Between each steel piston of a pump and the tilted iron plate that drives it, a swivelling shoe must carry 5.2 kN at 315 bar while it slides at up to 9.9 m/s. Taking the centre of its swivel as datum, the piston offers an 11.06 mm ball socket with a 4 mm oil feed, closed to 10.06 mm at 2.3 mm below the centre; the plate's surface lies 13 mm below and tilts to 17.5°. A 2.9 mm thick retainer with 15.2 mm holes on a 30.7 mm radius, 3.5 mm above that surface, keeps the shoes down, while their swivels circle at 30 mm radius, 20.5 mm apart. Nine serve the pistons and two more the pistons that set the tilt, which makes 33,000 a year.

At 9.9 m/s a dry shoe under 5.2 kN would soon wear out, so most of the load has to rest on oil. A 1.6 mm drilling feeds a 9.5 mm pocket in the sole. Pocket and land together act like 154 mm² at full pressure. At 315 bar they carry 4.9 of the 5.45 kN that the tilted plate returns, and the rest leaves about 2.7 MPa on the land. The shoe therefore stays seated.

The sole is 19.5 mm across, which leaves 1 mm to its neighbour.

The 11 mm ball runs down to 45° from the axis before the neck begins. The socket's rim stands at 65°, so the shoe can swing 20°. The 7.5 mm neck, less its drilling, carries 5.45 kN / 42 mm² = 130 MPa.

On the tilted plate the shoes follow an ellipse. A 12 mm collar leaves 1.6 mm all round in the retainer's hole for that.

Aluminium bronze suits both the steel socket and the plate. The shoe is turned from bar.

CAD program (FreeCAD, mm):

```python
"""Slipper."""

import FreeCAD as App
import Part
from FreeCAD import Vector
from math import radians, sin, sqrt

OIL_D = 4
BALL_D = 11
SOLE, SOLE_D, SOLE_T, SOLE_POCKET_D, SLIPPER_NECK_D, SLIPPER_COLLAR_D, SLIPPER_OIL_D = 13, 19.5, 3.5, 9.5, 7.5, 12, 1.6


def section_points(points):
    """Points of a lathe section, given as (diameter, z)."""
    return [Vector(d / 2, 0, z) for d, z in points]


def chord(r, z):
    return 2 * sqrt(r * r - z * z)


BALL_FOOT = BALL_D / 2 * sin(radians(45))
SLIPPER = [(SOLE_D - 0.4, -SOLE), (SOLE_D, 0.2 - SOLE), (SOLE_D, SOLE_T - SOLE), (SLIPPER_COLLAR_D, SOLE_T - SOLE), (SLIPPER_COLLAR_D, -6), (SLIPPER_NECK_D, -6),
           (SLIPPER_NECK_D, SLIPPER_NECK_D / 2 - 2 * BALL_FOOT), (2 * BALL_FOOT, -BALL_FOOT)]
BALL_TOP = chord(BALL_D / 2, OIL_D / 2) / 2
SOLE_POCKET = 0.5
outside = section_points(SLIPPER)
inside = section_points([(OIL_D, BALL_TOP), (SLIPPER_OIL_D, BALL_TOP), (SLIPPER_OIL_D, SOLE_POCKET - SOLE),
                         (SOLE_POCKET_D, SOLE_POCKET - SOLE), (SOLE_POCKET_D, -SOLE)])

ball = Part.Arc(outside[-1], Vector(BALL_D / 2, 0, 0), inside[0]).toShape()
profile = Part.Wire(Part.makePolygon(outside).Edges + [ball] + Part.makePolygon(inside + [outside[0]]).Edges)
piece = Part.Face(profile).revolve(Vector(0, 0, 0), Vector(0, 0, 1), 360)

result = piece
Part.show(result)
```
